The fixed body of a robot's joint drive, 8,000 a year, holds everything else in line on one axis; heights count from the joint's seam toward the motor. Outside it carries a bearing of 60 mm bore from -18 to -10 with an M59 x 1 lock ring below, and two opposite steel blocks grip it round 15 mm, with wedges that slope from 11.2 mm wide at 48 mm radius to 9.2 mm at 44 mm, and keys 8.9 mm wide. Inside go a gear ring, 64 mm across and 11 mm long from -2 upward, with twelve M3 screws on a 58 mm circle, a turning cup of 50.4 mm below it, a 52 x 4 mm shaft seal at the lower end, and from above a motor with a 68 mm spigot and four M2.5 screws on a 79.4 mm circle. A fixed 5 mm stop pin at 40 mm radius hangs down to 1.4 mm, and a moving pin passes below 5.9 mm; the ring that carries it turns round the housing from -10 to 0.9 mm, with a bore of 72 mm. Torque peaks at 113 N m.

Gear ring, bearing and motor must share one axis closely or the teeth mesh unevenly. I therefore turn all their seats in one piece of 6061, which also keeps the arm light.

The gear ring is centred in a 64.01 mm bore and screwed down on a shoulder at -2. Below it the bore is 51.8 mm, 0.7 mm clear of the cup all round, and it ends in the seal's seat. The bearing sits outside this, on a wall 4.1 mm thick, so gear and bearing overlap and the drive stays short.

At the upper end two rims, 96 mm across, enclose the wedge-shaped groove for the blocks. Two notches, 9 mm wide, take their keys. The housing's underside there lies at 6.4 mm, 0.5 mm above the moving pin.

The stop pin's hole is 4.98 mm for a press fit and 11 mm deep. It lies a quarter turn from the notches, where 1.5 mm of metal is left under the groove.

CAD program (CadQuery, mm):

```python
"""Large gear housing."""

import math
import cadquery as cq

GROOVE_AT = 15
NOTCH_DEPTH = 2
EDGE = 0.4
SNUG = 0.01
CENTRING = 0.005
RIM, FLOOR, GROOVE, ROOT, LAND, NOTCH = 48, 44, 5.6, 4.6, 8.6, 4.5
STOP, STOP_AT = (5, 16, 12), 40
MAIN, MAIN_TOP, WAIST, NOSE, THREAD_PITCH, SEAL = (60, 76, 8), -10, 35, -26, 1, (42, 52, 4)
SCREW, RING = 2.5, 7
CUP, SPLINE, SPLINE_SCREW, SPLINE_BOLTS = 25.2, (32, -2, 9), (3, 16), 29
SPIGOT, MOTOR_BOLTS = 34, 39.7
SPLINE_SCREWS = 12
STOP_ANGLE, STOP_GAP = 90, 0.5
PITCH = {2.5: 0.45, 3: 0.5}
MOTOR_SCREWS = 4


def half_section(corners):
    """The section of a turned piece from (radius, z) corners, with its sharp outside edges broken."""
    points = [cq.Vector(*c) for c in corners]
    sense = sum(a.cross(b).z for a, b in zip(points, points[1:] + points[:1]))
    broken = []
    for before, at, after in zip(points[-1:] + points, points, points[1:] + points[:1]):
        back, on = before - at, after - at
        short = min(back.Length, on.Length)
        size = short if short < 0.65 else min(EDGE, round(short / 3, 1))  # a low step is all chamfer
        sharp = at.x > 0 and on.cross(back).z * sense > 0 and math.degrees(back.getAngle(on)) < 100
        broken += [at + back.normalized() * size, at + on.normalized() * size] if sharp else [at]
    points = list(dict.fromkeys((round(p.x, 6), round(p.y, 6)) for p in broken))
    return cq.Workplane("XZ").polyline(points).close()


def tapped(r, z, count, first, size, depth):
    """A circle of blind threads, downward, and the drilled holes that run on under them."""
    places = cq.Workplane("XY", origin=(0, 0, z)).polarArray(r, first, 360, count)
    threads = places.circle(size / 2).extrude(-depth)
    places = cq.Workplane("XY", origin=(0, 0, z)).polarArray(r, first, 360, count)
    drilled = places.circle((size - PITCH[size]) / 2).extrude(-depth - 2 * PITCH[size])
    return threads.union(drilled)


top, near = GROOVE_AT + LAND, GROOVE_AT - LAND  # outer faces of a groove's rims
main_low = MAIN_TOP - MAIN[2]
ring_low = 0.3 - near  # shoulder of the moving pin's ring, 0.3 above the face of the housing that turns with it
collar = ring_low + STOP[2] + STOP_GAP
stop_low = ring_low + RING + STOP_GAP
spline_thread = SPLINE[1] - SPLINE[2] + SPLINE_SCREW[1] + 0.8
notch_at = FLOOR - NOTCH_DEPTH

# Two rims and the wedge-shaped groove between them, upward.
grooved = [
    (RIM, near), (RIM, GROOVE_AT - GROOVE), (FLOOR, GROOVE_AT - ROOT),
    (FLOOR, GROOVE_AT + ROOT), (RIM, GROOVE_AT + GROOVE), (RIM, top),
]

seat, (spline, spline_low, _), seal = MAIN[0] / 2, SPLINE, SEAL[1] / 2
thread, relief = seat - 0.5, seat - 0.6 - 0.7 * THREAD_PITCH
outside = [
    (thread, NOSE), (thread, main_low - 1.7), (relief, main_low - 1.7), (relief, main_low + 0.5),
    (seat, main_low + 0.5), (seat, MAIN_TOP), (seat + 2.5, MAIN_TOP), (WAIST, -4),
    (WAIST, collar - 2), (WAIST + 2, collar),
] + grooved
inside = [
    (SPIGOT, top), (SPIGOT, GROOVE_AT - 2), (spline + CENTRING, GROOVE_AT - 2), (spline + CENTRING, spline_low),
    (CUP + 0.7, spline_low), (CUP + 0.7, NOSE + SEAL[2] + 2), (seal - 2.5, NOSE + SEAL[2] + 2),
    (seal - 2.5, NOSE + SEAL[2]), (seal, NOSE + SEAL[2]), (seal, NOSE),
]

# Through both rims and into the groove's floor, for the insert blocks' keys.
notch_middle = (notch_at + RIM + 1) / 2
notches = (
    cq.Workplane("XY")
    .pushPoints([(notch_middle, 0), (-notch_middle, 0)])
    .box(RIM + 1 - notch_at, 2 * NOTCH, 100)
)

stop_hole = (
    cq.Workplane("XY", origin=(0, 0, stop_low))
    .polarArray(STOP_AT, STOP_ANGLE, 360, 1)
    .circle(STOP[0] / 2 - SNUG)
    .extrude(STOP[1])
)

housing = (
    half_section(outside + inside)
    .revolve(360, (0, 0, 0), (0, 1, 0))
    .cut(notches)
    .cut(tapped(MOTOR_BOLTS, top, MOTOR_SCREWS, 45, SCREW, 6))
    .cut(tapped(SPLINE_BOLTS, spline_low, SPLINE_SCREWS, 0, SPLINE_SCREW[0], spline_thread))
    .cut(stop_hole)
)

result = housing
```
